- Axle for the roller that presses tape onto a carton, at the end of a swinging arm.
- The arm has two 3 mm steel cheeks. Datum: the inner face of one; the other's inner face is 56 mm away, and the pin must keep them at that distance.
- The roller's plastic core turns on the pin. It is 55.4 mm long with a 9.8 mm bore.
- One countersunk M4 x 12 screw comes through each cheek on the pin's axis. The screw heads lie flush because another mechanism passes close outside.
- Load: 95 N across the roller.
- Dry, with paper dust and traces of adhesive.
- 800 a year.

Here strength decides nothing: 95 N in the middle of 56 mm bends a 9.5 mm bar to under 16 MPa. What matters is the running fit, the length and the threads.

I take free-cutting steel bar of 9.525 mm, which leaves 0.28 mm in the core's bore, and turn both ends square at 56 mm. The ends are then the spacer, and the core keeps 0.6 mm of side play. Each end has an M4 thread 13 mm deep, more than the 9 mm that the screw reaches in, so the cheeks clamp up before a screw can bottom. Around the thread 2.8 mm of wall remains.

The ends are chamfered by 0.5 mm so that the core slides on. Zinc plating is enough in dry dust.

The model, in FreeCAD:

```python
"""Roller pin."""

import FreeCAD as App
import Part
from FreeCAD import Vector

Z = Vector(0, 0, 1)
PITCH = {4: 0.7, 5: 0.8, 6: 1, 8: 1.25, 10: 1.5}
LEAD_IN = 0.5
ARM_IN = 28
ARM_SPACER_D = 9.525
ARM_THREAD = 13


def blind_threads(shape, starts, way, d, depth):
    """Tapped holes, drilled three pitches deeper than their thread."""
    core, drilled = d - PITCH[d], depth + 3 * PITCH[d]
    for start in starts:
        shape = shape.cut(Part.makeCylinder(d / 2, depth, start, way))
        shape = shape.cut(Part.makeCylinder(core / 2, drilled, start, way))
        shape = shape.cut(Part.makeCone(core / 2, 0, 0.3 * core, start + way * drilled, way))
    return shape


d = ARM_SPACER_D
length = 2 * ARM_IN
thread = 4
depth = ARM_THREAD

bar = Part.makeCylinder(d / 2, length)
bar = bar.makeChamfer(LEAD_IN, [e for e in bar.Edges if isinstance(e.Curve, Part.Circle)])
bar = blind_threads(bar, [Vector(0, 0, 0)], Z, thread, depth)
bar = blind_threads(bar, [Vector(0, 0, length)], -Z, thread, depth)

result = bar
Part.show(result)
```
